- Job: carries a swivelling shower head from a wall elbow and brings it water. Depths are measured back from the body's front face.
- Elbow: female 1/2-14 NPT, mouth 28.8 to 32.4 mm deep, 10 to 13.6 mm of thread engaged. The spray is screwed in whole, by spanner.
- Front: takes a nut with an M22 × 0.75 male thread 1 to 5.8 mm deep and a 20.9 mm nose to 10.9 mm. The nut may advance 0.5 mm. An M2.5 × 3 set screw must lock the nose.
- Rubber seat, 18.4 mm outside, 13 mm bore: base 12.5 mm deep, to be centred and sealed.
- Wall plate: its O-ring (26.5 × 2) grips a 27 mm barrel, centred anywhere from 12.1 to 22 mm deep, and is fitted from the elbow end.
- Inlet end holds a regulator, 13.8 × 5.5 mm, for a 14 mm bore, and a rubber-rimmed screen, 15 × 2.5 mm.
- Loads: 8.6 bar, 5 to 70 °C; 8.1 N m of bending.
- 20,000 a year, visible in front.

Everything here lies on one axis, so I turn it from CW617N brass bar in two chuckings, then mill the flats and drill the cross hole. Polished nickel covers it.

The spanner flats are 25 mm across and 11 mm long, which ends them ahead of the plate's O-ring. They leave 1.4 mm of wall beside the socket's thread relief. The barrel behind is plain, and tapers to 25.8 mm at its end, so that the 26.5 mm O-ring slides on without a cut.

The socket ends in a flat well, 18.6 mm across and 1 mm deep, which centres the seat. The set screw's hole is 8.9 mm deep from the front, on the nose and clear of the flats.

At the inlet the 14 mm bore stops at an 11 mm waterway: that shoulder holds the regulator. The screen springs into a 15 mm groove behind a 1 mm lip. The wall there is 1.4 mm under the thread's root, and 8.6 bar stresses it to about 5 MPa. The relief behind the pipe thread, 18.2 mm outside and 11 mm inside, sees 16 MPa in bending.

CAD program (OpenSCAD, mm):

```openscad
/*
Inlet body, built about z: the front face is at z = 0, and depths run towards minus z.

SEAM_AT, SCREW_AT, FLOOR_AT and BODY_END are measured forward from the socket's floor, around the well.
*/

$fn = 96;

eps = 0.01;

BREAK = 0.3;
RELIEF_OVER = 0.2;
SEAM_AT = 11.5;
SCREW_AT = 2.6;
FLOOR_AT = 0;
BODY_END = -14.5;
WELL_H = 1;  // a well in the socket's floor centres the seat
NECK_D = 27;
NUT_THREAD = 22;
NUT_PITCH = 0.75;
NUT_RELIEF = 1.5;
NUT_BORE = 18.6;
SCREW_D = 2.5;
SCREW_DIP = 35;
SCREW_SINK = 2.8;
SOCKET_D = NUT_THREAD - NUT_PITCH;
SOCKET_THREAD_L = 5.2;
WATERWAY = 11;
BODY_AF = 25;  // spanner flats ahead of the plate: the spray goes into the wall whole
BODY_FLATS_L = 11;
BARREL_TIP_D = 25.8;  // lead-in for the plate's O-ring
BARREL_LEAD = 1.2;
NPT_L = 13.6;
NPT_TAPER = 1 / 16;
NPT_TIP_D = 20.72;
NPT_RELIEF = 2.8;
NPT_RELIEF_D = 18.2;
NPT_LEAD = 1.5;
INSERT_D = 14;
REGULATOR_H = 5.5;
SCREEN_D = 15;  // the screen's rubber rim springs into a groove behind a lip
SCREEN_H = 2.5;
SCREEN_LIP = 1;
SOCKET_L = SEAM_AT - FLOOR_AT;
BARREL_L = SEAM_AT - BODY_END;
BODY_L = BARREL_L + NPT_RELIEF + NPT_L;
INSERT_DEPTH = REGULATOR_H + SCREEN_H + SCREEN_LIP;

// Major diameter of the pipe thread at this length from its tip.
function npt_d(length) = NPT_TIP_D + length * NPT_TAPER;

// What two spanner flats take off the neck.
module beyond_flats(af) {
    for (side = [-1, 1])
        translate([0, side * (af + NECK_D) / 2])
            square([2 * NECK_D, NECK_D], center = true);
}

// On the neck, in the body's coordinates, with z out along the set screw.
module screw_plane() {
    translate([0, 0, SCREW_AT - SEAM_AT])
        rotate([0, 90, 180 + SCREW_DIP])
            translate([0, 0, NECK_D / 2])
                children();
}

// Countersunk at 90 degrees.
module screw_hole() {
    translate([0, 0, -NECK_D / 4])
        cylinder(d = SCREW_D, h = NECK_D / 4 + eps);
    translate([0, 0, -SCREW_SINK / 2])
        cylinder(r1 = 0, r2 = SCREW_SINK / 2 + eps, h = SCREW_SINK / 2 + eps);
}

// diameters and heights, down the outside and back up the bore
profile = [
    [NUT_THREAD, 0],
    [NECK_D - 2 * BREAK, 0],
    [NECK_D, -BREAK],
    [NECK_D, BARREL_LEAD - BARREL_L],
    [BARREL_TIP_D, -BARREL_L],
    [NPT_RELIEF_D, -BARREL_L],
    [NPT_RELIEF_D, NPT_L - BODY_L],
    [npt_d(NPT_L), NPT_L - BODY_L],
    [npt_d(NPT_LEAD), NPT_LEAD - BODY_L],
    [NPT_TIP_D - 2 * NPT_LEAD, -BODY_L],
    [INSERT_D + 2 * BREAK, -BODY_L],
    [INSERT_D, BREAK - BODY_L],
    [INSERT_D, SCREEN_LIP - BODY_L],
    [SCREEN_D, SCREEN_LIP - BODY_L],
    [SCREEN_D, SCREEN_LIP + SCREEN_H - BODY_L],
    [INSERT_D, SCREEN_LIP + SCREEN_H + SCREEN_D - INSERT_D - BODY_L],
    [INSERT_D, INSERT_DEPTH - BODY_L],
    [WATERWAY, INSERT_DEPTH - BODY_L],
    [WATERWAY, -SOCKET_L - WELL_H],
    [NUT_BORE, -SOCKET_L - WELL_H],
    [NUT_BORE, -SOCKET_L],
    [SOCKET_D, -SOCKET_L],
    [SOCKET_D, -SOCKET_THREAD_L - NUT_RELIEF],
    [NUT_THREAD + RELIEF_OVER, -SOCKET_THREAD_L - NUT_RELIEF],
    [NUT_THREAD + RELIEF_OVER, -SOCKET_THREAD_L],
    [NUT_THREAD, -SOCKET_THREAD_L],
];

module body() {
    difference() {
        rotate_extrude()
            polygon([for (p = profile) [p[0] / 2, p[1]]]);
        translate([0, 0, -BODY_FLATS_L])
            linear_extrude(BODY_FLATS_L + eps)
                beyond_flats(BODY_AF);
        screw_plane()
            screw_hole();
    }
}

body();
```
